Above a sewer robot's camera sit two sealed LED lamps. Design their housing, the same for both. Depths are from the front of the lamp's ring.

- Screwed ring: M38 x 1 inside, 41 mm outside, 14 mm long. It presses a glass of 36 x 2.5 mm, whose back lies at 4 mm, on an O-ring 30.5 x 1.5 mm.
- Behind the glass: a reflector 28.8 mm wide and 12.7 mm high on a 28 x 1.6 mm board, with two M2 screws on a 22 mm circle. The board gives off about 3 W.
- Mounting face at 50 mm: an M14 x 1 thread 11.5 mm deep, its mouth countersunk to 17 mm for an O-ring. The 2 mm lead leaves through it.
- The lamp axes are 50 mm apart at the front and each toes out by 6 degrees.
- IP68 at 5 m; 200 a year.

Heat and sealing settle the form. The can is turned from aluminium 6061-T6, and the LED board is screwed straight to its floor at 18.6 mm. Behind the floor the can is solid apart from the two M2 threads and the wire hole, which opens into a well 8 mm across and 2 mm deep under the middle of the board. The board lies on the floor all round that well, so heat runs down into the mounting face.

The 29 mm bore holds the reflector. A 34 mm step, 1.15 mm deep, holds the O-ring under the glass. The M38 x 1 thread ends in a relief, and the shoulder at 15 mm stays 1 mm behind the ring, so the ring tightens on the glass and not on the can.

The body is 43 mm across. Because the lamps converge toward the rear, that leaves about 1 mm between them at the closest point. From there the can curves in to a 19 mm end face, which covers the 17 mm countersink and closes its O-ring. The hollow M14 x 1 stud is 9.5 mm long. Its 4.5 mm bore takes the lead and a sealing grommet.

The model, in build123d:

```python
"""Top lamp can."""

from math import cos, radians, sin
from build123d import *

PITCH = {2: 0.4, 2.5: 0.45, 3: 0.5, 4: 0.7, 5: 0.8, 6: 1, 8: 1.25}  # ISO 261, coarse
LEAD = 0.5  # chamfer on the outer edge of the body's shoulder
RING_DEPTH = 1.15
BOARD = 1.6
LAMP_RING_L = 14
LAMP_OPENING = 34
LAMP_LIP = 1.5
LAMP_THREAD = 38
LAMP_GLASS_T = 2.5
LAMP_BORE = 29
REFLECTOR_H = 13
LAMP_PCD = 22
LAMP_WIRE = 4.5
LAMP_WELL = 8
LAMP_MOUTH = -LAMP_LIP - LAMP_GLASS_T
LAMP_FLOOR = LAMP_MOUTH - REFLECTOR_H - BOARD
TOP_CAN_D = 43
TOP_CAN_L = 50
TOP_CAN_TAIL = 19
TOP_STUD = (14, 1)
TOP_STUD_L = 9.5


def outline(plane, corners):
    """A closed outline. A third value at a corner is its chamfer, or, if negative, its radius."""
    with BuildSketch(plane) as sketch:
        area = sum(a[0] * b[1] - a[1] * b[0] for a, b in zip(corners, corners[1:] + corners[:1]))
        Polygon(*[c[:2] for c in corners][::1 if area > 0 else -1], align=None)
        for u, v, size in (c for c in corners if len(c) == 3):
            corner = sketch.vertices().sort_by_distance((u, v, 0))[0]
            chamfer(corner, size) if size > 0 else fillet(corner, -size)
    return sketch.sketch


def half_section(corners):
    """The section of a turned piece, from (diameter, z) corners."""
    return outline(Plane.XZ, [(c[0] / 2, *c[1:]) for c in corners])


def holes(places, *steps, lead=0):
    """Stepped holes, (diameter, depth) from the mouth inward, down the -z of each place."""
    corners, top = [(0, 0)], 0
    for d, depth in steps:
        corners += [(d + 2 * lead, 0), (d, -lead)] if lead and not top else [(d, -top)]
        corners, top = corners + [(d, -depth)], depth
    tool = Solid.revolve(half_section(corners + [(0, -top)]).face(), 360, Axis.Z)
    add([tool.moved(place) for place in places], mode=Mode.SUBTRACT)


def tapped(d, depth):
    """The steps of a blind tapped hole."""
    return (d, depth), (d - PITCH[d], depth + 2 * PITCH[d])


def ring_of(count, pcd, z=0, start=0):
    return [Pos(pcd / 2 * cos(a), pcd / 2 * sin(a), z) for a in (radians(start + k * 360 / count) for k in range(count))]


def lamp_can(flank_corners, length, stud, stud_length):
    """Threaded M38 x 1 for its ring in front, with a hollow stud behind."""
    (d, pitch), relief, seal = stud, -LAMP_RING_L + 2, LAMP_OPENING
    with BuildPart() as can:
        revolve(half_section([
            (LAMP_WIRE, LAMP_FLOOR - 2), (LAMP_WELL, LAMP_FLOOR - 2), (LAMP_WELL, LAMP_FLOOR), (LAMP_BORE, LAMP_FLOOR),
            (LAMP_BORE, LAMP_MOUTH - RING_DEPTH), (seal, LAMP_MOUTH - RING_DEPTH), (seal, LAMP_MOUTH),
            (LAMP_THREAD, LAMP_MOUTH, 0.7), (LAMP_THREAD, relief), *flank_corners, (d - 1.4 * pitch, -length), (d - 1.4 * pitch, -length - 2 * pitch),
            (d, -length - 2 * pitch), (d, -length - stud_length, 0.7 * pitch), (LAMP_WIRE, -length - stud_length)]), Axis.Z)
        holes(ring_of(2, LAMP_PCD, LAMP_FLOOR), *tapped(2, 4))
    return can.part


neck, shoulder = LAMP_THREAD - 1.4, -LAMP_RING_L - 1
flank_corners = [(neck, -LAMP_RING_L + 2), (neck, shoulder), (TOP_CAN_D, shoulder, LEAD), (TOP_CAN_D, -34, -14), (TOP_CAN_TAIL, -TOP_CAN_L)]

result = lamp_can(flank_corners, TOP_CAN_L, TOP_STUD, TOP_STUD_L)
```
